This axle carries a road roller that presses a robot's track onto the glass. Only one plate holds it.

Datum: the plate's face toward the roller.

- The plate is 6 mm thick. Its hole is 12.2 mm round with two flats 9.2 mm apart.
- An M8 lock nut and a 1.6 mm washer go on behind the plate, where no tool can hold the axle from the other side.
- The roller turns on two bearings, 10 × 22 × 6 mm, with inner rings 13.8 mm across. Their outer faces are 60 mm apart, and the roller's middle is 44 mm from the datum.
- The plastic roller grows up to 0.4 mm in length when warm and wet.
- A second plate stands 88 mm from the datum and gives no support.
- Load: 190 N across the axle at the roller's middle, and 110 N along it, which acts on the roller 20 mm from the axis.
- Constant water; 1,200 a year.

Held at one end, the axle must be stiff at its root and must not spin while its nut is turned. It is turned from stainless 303, since it works in water.

The pilot is 12 mm with two milled flats, 9 mm across, which key it in the plate. It is 5 mm long in a 6 mm plate, so the nut pulls the 16 mm shoulder tight. The shoulder steps down to 12.5 mm for its last 3 mm, so that it touches only the inner ring.

The journal is 9.98 mm, a sliding fit for the bearings. At its root the loads give 190 N × 30 mm + 110 N × 20 mm = 7.9 N m, or 81 MPa.

A groove for a standard 10 mm circlip lies 60.4 mm from the step, which leaves the roller its 0.4 mm. The axle ends about 10 mm short of the second plate.

The model, in FreeCAD:

```python
"""Roller axle. z = 0 lies on the inner plate's outer face; the groove takes a DIN 471 circlip 10."""

import math
import FreeCAD as App
import Part
from FreeCAD import Vector

SMALL_BEARING = (10, 22, 6, 13.8)  # 6900, sealed, stainless, C3: bore, outside, width, inner ring
LEAD_IN, SLIDING = 0.5, 0.02  # chamfer at seats and spigots; play of an inner ring that stands still
PLATE = 6  # thickness of both plates
INNER_Y, OUTER_Y = 150, 250  # inner face of the inner plate, outer face of the outer plate
SPAN = OUTER_Y - INNER_Y - 2 * PLATE
AXLE_THREAD = 12
AXLE_SHOULDER = 16
ROLLER_W = 60
ROLLER_SHOULDER = 12.5
ROLLER_PILOT = 12
ROLLER_PILOT_L = 5
ROLLER_FLATS = 9
ROLLER_FLOAT = 0.4  # end play before the circlip, into which the acetal grows when it is warm and wet


def stepped(steps, lead_in, sense, start):
    """One side of a turned section from (diameter, length) steps; corners that stand out are chamfered, those of grooves are not."""
    radii, z, points = [d / 2 for d, _ in steps], start, []
    beside = [-sense * math.inf, *radii, -sense * math.inf]
    groove = [False, *(length <= 3 and sense * (beside[k] - r) > 0 < sense * (beside[k + 2] - r) for k, (r, (_, length)) in enumerate(zip(radii, steps))), False]
    for k, (r, (_, length)) in enumerate(zip(radii, steps)):
        low, high = (lead_in if r and length > 2 * lead_in and sense * (r - beside[j]) >= 1.4 * lead_in and not groove[j] else 0 for j in (k, k + 2))
        points += [(r - sense * low, z), (r, z + low), (r, z + length - high), (r - sense * high, z + length)]
        z += length
    return list(dict.fromkeys((round(r, 6), round(z, 6)) for r, z in points))


def turned(outside, inside=None, lead_in=LEAD_IN, start=0):
    """Half the section of a turned piece along z: its outside and its bore, each as (diameter, length) steps."""
    inside = inside if isinstance(inside, list) else [(inside or 0, sum(length for _, length in outside))]
    outline = stepped(outside, lead_in, 1, start) + stepped(inside, lead_in, -1, start)[::-1]
    points = [Vector(r, 0, z) for r, z in outline]
    return Part.Face(Part.makePolygon(points + points[:1]))


journal, stand_off = SMALL_BEARING[0] - SLIDING, (SPAN - ROLLER_W) / 2
end = [(8, AXLE_THREAD), (6.4, 2.5), (ROLLER_PILOT, ROLLER_PILOT_L)]
steps = [*end, (AXLE_SHOULDER, stand_off - 3), (ROLLER_SHOULDER, 3), (journal, ROLLER_W + ROLLER_FLOAT), (9.6, 1.1), (journal, 2.1)]
axle = turned(steps, start=-sum(length for _, length in end)).revolve(Vector(0, 0, 0), Vector(0, 0, 1), 360)
for y in (ROLLER_FLATS / 2, -ROLLER_FLATS / 2 - ROLLER_PILOT):
    axle = axle.cut(Part.makeBox(ROLLER_PILOT, ROLLER_PILOT, ROLLER_PILOT_L, Vector(-ROLLER_PILOT / 2, y, -ROLLER_PILOT_L)))

result = axle.removeSplitter()
Part.show(result)
```
